- A drone hangs from its parachute by this upright member, which leads the opening shock down to the main frame.
- Datum: the flange that its lower end stands on. The flange of the eye's plug lies 177 mm higher.
- The strap pulls at 187 mm with 600 N, in the worst case squarely across.
- A deck steadies the member from 24 to 25.2 mm up. Its hole will suit the member.
- A stiffening sleeve will be bonded inside, from the datum up to 94 mm, and a plug in the top 11 mm. Both are made to suit.
- Room: at most 16 mm across, where it passes the roof.
- It may not yield. Light weight counts, and 200 are needed a year.

Bending from any side calls for a round tube, which also takes the sleeve and the plug. The bare tube is worst stressed where the sleeve ends. There the lever is 187 − 94 = 93 mm, and 600 N gives 55.8 N m.

A tube of 14 × 1 mm has a section modulus of 124 mm³, so the stress is 450 MPa. 7075-T6 yields at 503 MPa: a margin of 1.1, for a load that comes once in an emergency. At 12 × 1 mm the stress would be 635 MPa, and the tube would fold.

The post has no holes, since each would weaken a wall that is already well used. It is simply sawn to 177 mm and anodised. The bonded ends do all the joining.

CAD program (FreeCAD, mm):

```python
"""Bridle post."""

import FreeCAD as App
import Part
from FreeCAD import Vector

HUB_Z = 176
BOSS_H = 11
BRIDLE_SEAT = 3
BRIDLE_D = 14
BRIDLE_WALL = 1
BRIDLE_TOP = 363
PLUG_FLANGE = 1


def disc(d, z0, z1):
    return Part.makeCylinder(d / 2, z1 - z0, Vector(0, 0, z0))


BRIDLE_FOOT = HUB_Z + BOSS_H - BRIDLE_SEAT
BRIDLE_L = BRIDLE_TOP - BRIDLE_FOOT - 2 * PLUG_FLANGE


def make_bridle_post():
    """Takes the opening shock down to the hub, past shell and launcher."""
    post = disc(BRIDLE_D, 0, BRIDLE_L)
    return post.cut(disc(BRIDLE_D - 2 * BRIDLE_WALL, 0, BRIDLE_L))


result = make_bridle_post()
Part.show(result)
```
